Eighty thousand of these a year, four to a motor. Each one slides in a slot of an air motor's rotor and seals against the cylinder.

All positions are from the rotor's axis and mid-length. The rotor is 27.9 mm across. Its slots are 2 mm wide, and their floors curve to a 50 mm radius, nearest the axis in the middle at 3.1 mm. The steel cylinder is 34 mm long between its end plates, with a 32 mm bore set 2 mm off the axis, so its wall lies between 14 and 18 mm away.

Air at 6.3 bar presses on one side. The speed reaches about 11,400 rpm, and only air and centrifugal force push the part outward. The air is oiled by hand, sometimes too little.

A light part that rubs on steel with scant oil suggests phenolic laminate. It needs only facing to one thickness and milling to outline.

At 1.9 mm thick it has 0.1 mm of play in the slot, and at 33.9 mm long it has 0.1 mm between the end plates. The inner edge follows the slot floor's 50 mm radius, so the vane can be 10.7 mm high in the middle and still clear the floor by about 0.17 mm where the cylinder comes closest.

At full reach it stands out 4 mm. Then 6.7 mm in the middle and 3.7 mm at the ends stay in the slot to guide it. Pressure bends it at the slot's mouth: 0.63 × 4.05² / 2 = 5.2 Nmm per mm of length, over 1.9² / 6 = 0.6 mm², gives 8.6 MPa, which the laminate carries easily.

The model, in CadQuery:

```python
"""Vane. The origin is the middle of its outer edge, not the rotor's axis; x points outward and y runs along the rotor."""

from math import sqrt
import cadquery as cq

CYLINDER_H = 34
VANE_T = 1.9
VANE_H = 10.7
VANE_L = CYLINDER_H - 0.1
SAW_D = 100
VANE_END_H = VANE_H - SAW_D / 2 + sqrt(SAW_D**2 - VANE_L**2) / 2

result = (
    cq.Workplane("XY")
    .moveTo(-VANE_END_H, -VANE_L / 2)
    .lineTo(0, -VANE_L / 2)
    .lineTo(0, VANE_L / 2)
    .lineTo(-VANE_END_H, VANE_L / 2)
    .threePointArc((-VANE_H, 0), (-VANE_END_H, -VANE_L / 2))
    .close()
    .extrude(VANE_T / 2, both=True)
)
```
